- Driven pulley of a robot's forearm drive. A 36-tooth pulley, with flanges 11 mm apart, turns it by an HTD 5M belt, 9 mm wide; the step is 1.5 to 1, slower.
- It sits on a hollow reducer's input: a 69 mm spigot, 6 high, and a face with six M3 threads on a 75.5 mm circle.
- Cables pass through the middle, so the 69 mm bore stays open.
- Room behind that face: 17 mm.
- The belt is put on from behind, through a round opening of 96 mm in line with the pulley.
- Peak torque 5.7 N m, both ways; up to 3,700 rpm.
- Closed, dry chamber.
- 300 a year.

The step asks for 36 × 1.5 = 54 teeth, an outside diameter of 84.8 mm. Round the 69 mm bore that leaves a ring only 5.7 mm thick under the grooves, and the screws have to fit in it. The six 3.4 mm holes are therefore clocked to lie under the lands between grooves, where about 3 mm of metal remains straight outside them. The thinnest walls are 1.4 mm, to the grooves on either side, and about 1.5 mm, to the bore.

There are no flanges, as those of the 36-tooth pulley keep the belt on. The belt on the pulley measures about 88 mm and passes the 96 mm opening; it can then be pushed straight on. A width of 12 mm gives it 1.5 mm to wander on each side.

The belt pulls with only 5.7 / 0.043 = 133 N, so 6061-T6 is strong enough, and it keeps the fast-turning mass low. The ring is turned, then the 54 round grooves, 3.1 mm wide and 2.2 deep, are milled. Sharp edges at the lands would cut into the fillets at the roots of the belt's teeth. These edges therefore have the radius of the HTD 5M profile, about 0.4 mm, between which 1 mm of each land remains; a form cutter for that profile leaves it in the same pass.

CAD program (CadQuery, mm):

```python
"""Roll pulley. z = 0 is its rear face, under the screws' heads; the face at z = 12 lies on the reducer."""

import math
import cadquery as cq

BELT_PITCH = 5
PULLEY_TEETH = 54
J4_INPUT = 69
J4_INPUT_PCD = 75.5
CLEAR = {3: 3.4}

PULLEY_W, GROOVE_W, GROOVE_DEPTH, GROOVE_EDGE, BELT_LAND = 12, 3.1, 2.2, 0.4, 0.57


def pulley_radius(teeth):
    return teeth * BELT_PITCH / (2 * math.pi) - BELT_LAND


def pulley_teeth(teeth, width):
    """HTD 5M grooves, the first on +x."""
    r = pulley_radius(teeth)
    return (
        cq.Workplane("XY")
        .circle(r)
        .extrude(width)
        .polarArray(r - GROOVE_DEPTH + 4, 0, 360, teeth)
        .slot2D(8, GROOVE_W)
        .cutThruAll()
        .edges("|Z")
        .filter(lambda e: math.hypot(e.Center().x, e.Center().y) > r - 0.1)
        .fillet(GROOVE_EDGE)  # clears the fillets at the roots of the belt's teeth
    )


pulley = (
    pulley_teeth(PULLEY_TEETH, PULLEY_W)
    .pushPoints([(0, 0)])
    .circle(J4_INPUT / 2)
    .cutThruAll()
    .polarArray(J4_INPUT_PCD / 2, 180 / PULLEY_TEETH, 360, 6)
    .circle(CLEAR[3] / 2)
    .cutThruAll()
)

result = pulley
```
